- Front support of a toy robot that steers with its rear wheels. It rolls ahead freely and must slide sideways across paper with little drag.
- Datum: the axis of a fixed steel pin, 1.0 mm thick, 4.3 mm above the paper.
- Room: a slot 2.2 mm wide in the chassis; a circuit board passes 4.7 mm above the axis.
- Speed: 90 mm/s over the paper, about 200 rpm.
- Load: about 0.1 N in use; 15 N when a child leans on the toy.
- No grease here, and some paper dust.
- Quantity: 400,000 a year.

Sideways sliding rules out a rubber tread: the roller should be hard, smooth and slippery. Acetal is all three, and runs on a steel pin without grease. It is injection moulded in one piece.

The pin's height sets the diameter at 8.6 mm, which leaves 0.4 mm under the board. The width is 1.8 mm, so 0.4 mm of the slot stays free for dust and float. Both edges are rounded by 0.45 mm, so that they skid over the paper without digging in.

The bore is 1.15 mm, a loose fit that dust will not jam, with 0.25 mm lead-ins for threading the pin. On the 1.3 mm between them, 15 N makes 15 / (1.0 x 1.3) = 12 MPa, well within what acetal bears for a moment.

The gate sits in a pit 0.5 mm deep in one side, so its stub cannot rub on the slot.

The model, in build123d:

```python
"""Roller."""

from math import radians, tan
from build123d import *

ROLLER_D = 8.6
ROLLER_W = 1.8
PIN_D = 1.0
PLAY = 0.15
GATE_PIT_D = 1.2
GATE_PIT_H = 0.5
GATE_R = 2.2


def post(x, y, z0, z1, d, draft=0.0):
    """A round boss or core pin along z: d at z0, growing by its draft toward z1."""
    plane, length = Plane((x, y, z0), z_dir=(0, 0, z1 - z0)), abs(z1 - z0)
    if not draft:
        return Solid.make_cylinder(d / 2, length, plane)
    return Solid.make_cone(d / 2, d / 2 + length * tan(radians(draft)), length, plane)


def bore(d, z0, z1, lead=0.25):
    """A through bore on the z axis with a lead-in at each end."""
    return [post(0, 0, z0, z1, d), post(0, 0, z0 + lead, z0, d, 45), post(0, 0, z1 - lead, z1, d, 45)]


def gate_pit(x, face):
    """The pit for a pin gate, sunk below the running face at z = face."""
    return post(x, 0, face - GATE_PIT_H, face, GATE_PIT_D, 5)


with BuildPart() as roller:
    Cylinder(ROLLER_D / 2, ROLLER_W)
    fillet(roller.edges().filter_by(GeomType.CIRCLE), 0.45)
    add(gate_pit(GATE_R, ROLLER_W / 2), mode=Mode.SUBTRACT)
    add(bore(PIN_D + PLAY, -ROLLER_W / 2, ROLLER_W / 2), mode=Mode.SUBTRACT)

result = roller.part
```
